Cover for the outside of a mower's rear wheel, pushed on last, without tools.

- Datum: the wheel's axis and inner side face; sizes run outward.
- Rim: its end face lies at 50 mm, between 129 and 131.6 mm radius.
- Web: 3 mm thick, from 23 to 26 mm, with five slots evenly spaced. Each slot is 11 mm wide and runs from 25.5 to 30.5 mm radius.
- The wheel's spokes rise to 48 mm, midway between the slots.
- The axle's end reaches 50 mm; its washer is 21 mm across.
- Loads: knocks from kerbs and gateposts, washing with a hose.
- It must come off again for service of the wheel nut.
- Two per mower, 100,000 a year.

Five slots in the web invite five snap hooks, so the cap needs no screws. I mould it in PP, which bends without cracking. Each hook reaches 30 mm from the cap to the back of the web and catches it by 0.7 mm. At about 3 mm thick it is strained by only 1.5 x 3 x 0.7/30² = 0.35 %, so it can be released and refitted. The barbs are square, so a screwdriver has to press each hook back through the opening beside it.

Five petal-shaped openings start just outside the hooks. The mould's steel reaches the barbs through them, and no slides are needed.

The skin is 2.5 mm thick and slightly domed, with its centre inside 6.5 mm clear of the axle's end. A raised ring near the edge stiffens it, and the flat border rests on the rim out to 131.4 mm. Shallow diamonds, 0.9 mm deep, fill the fields between the petals.

CAD program (CadQuery, mm):

```python
"""Rear cap."""

from math import atan2, degrees, radians, tan
import cadquery as cq

WALL = 2.5
DRAFT = 0.75
FRONT_R = 105
REAR_R = 140
WHEEL_W = 50
TREAD_T = 8
WEB_Z = 23
CAP_R = {FRONT_R: 88, REAR_R: 117}
SPOKES = 5
PETAL_R = 30


def outline(corners):
    """A sketch of corners (x, y, radius); those without a radius stay sharp."""
    points = [c[:2] for c in corners]
    sketch = cq.Sketch().polygon(points + points[:1])
    for x, y, fillet in [c for c in corners if len(c) == 3]:
        sketch = sketch.reset().vertices(cq.selectors.NearestToPointSelector((x, y, 0))).fillet(fillet)
    return sketch.reset()


radius = REAR_R

r, edge, z = CAP_R[radius], radius - TREAD_T - 0.6, WHEEL_W
face = [(0, z + 9), (20, z + 9, 3), (24, z + 6, 2), (r - 8, z + 2.5, 2), (r - 5, z + 5, 1), (r - 1, z + 5, 1), (r + 1, z + WALL), (edge, z + WALL)]
back = [(edge, z), (r - 1, z), (r - 2.5, z + WALL), (r - 4, z + WALL), (r - 7, z), (23, z + 3.5), (19, z + 6.5), (0, z + 6.5)]
cap = cq.Workplane("XZ").placeSketch(outline(face + back)).revolve(360, (0, 0, 0), (0, 1, 0))

petal = (
    cq.Workplane("XY", origin=(0, 0, z - 1))
    .placeSketch(outline([
        (PETAL_R, -5), (0.62 * r, -0.19 * r, 0.4 * r), (r - 13, -0.17 * r, 3),
        (r - 13, 0.17 * r, 3), (0.62 * r, 0.19 * r, 0.4 * r), (PETAL_R, 5),
    ]))
    .extrude(11)
)

# the diamonds are sunk square to the sloping face
diamond = (
    cq.Workplane("XY", origin=(0, 0, z + 6 - 0.9))
    .placeSketch(outline([(0.36 * r, 0, 1), (0.68 * r, -0.11 * r, 2), (r - 11, 0, 1), (0.68 * r, 0.11 * r, 2)]))
    .extrude(3.9, taper=-8)
    .rotate((24, 0, z + 6), (24, 1, z + 6), degrees(atan2(3.5, r - 32)))
)

# the hooks narrow towards their tips
tip = 4 - (z + 5 - 10) * tan(radians(DRAFT))
sides = cq.Workplane("YZ").polyline([(-4, z + 5), (-tip, 10), (tip, 10), (4, z + 5)]).close().extrude(50)
hook = (
    cq.Workplane("XZ")
    .polyline([
        (PETAL_R - 3.2, z + 4), (PETAL_R - 2, WEB_Z - 4), (PETAL_R - 0.4, WEB_Z - 4), (PETAL_R + 1.2, WEB_Z - 0.6),
        (PETAL_R + 1.2, WEB_Z - 0.1), (PETAL_R + 0.4, WEB_Z - 0.1), (PETAL_R, z), (PETAL_R, z + 4),
    ])
    .close()
    .extrude(6, both=True)
    .intersect(sides)
)

for k in range(SPOKES):
    angle = 360 * k / SPOKES
    cap = cap.cut(petal.rotate((0, 0, 0), (0, 0, 1), angle))
    cap = cap.cut(diamond.rotate((0, 0, 0), (0, 0, 1), angle + 180 / SPOKES))
    cap = cap.union(hook.rotate((0, 0, 0), (0, 0, 1), angle))

result = cap
```
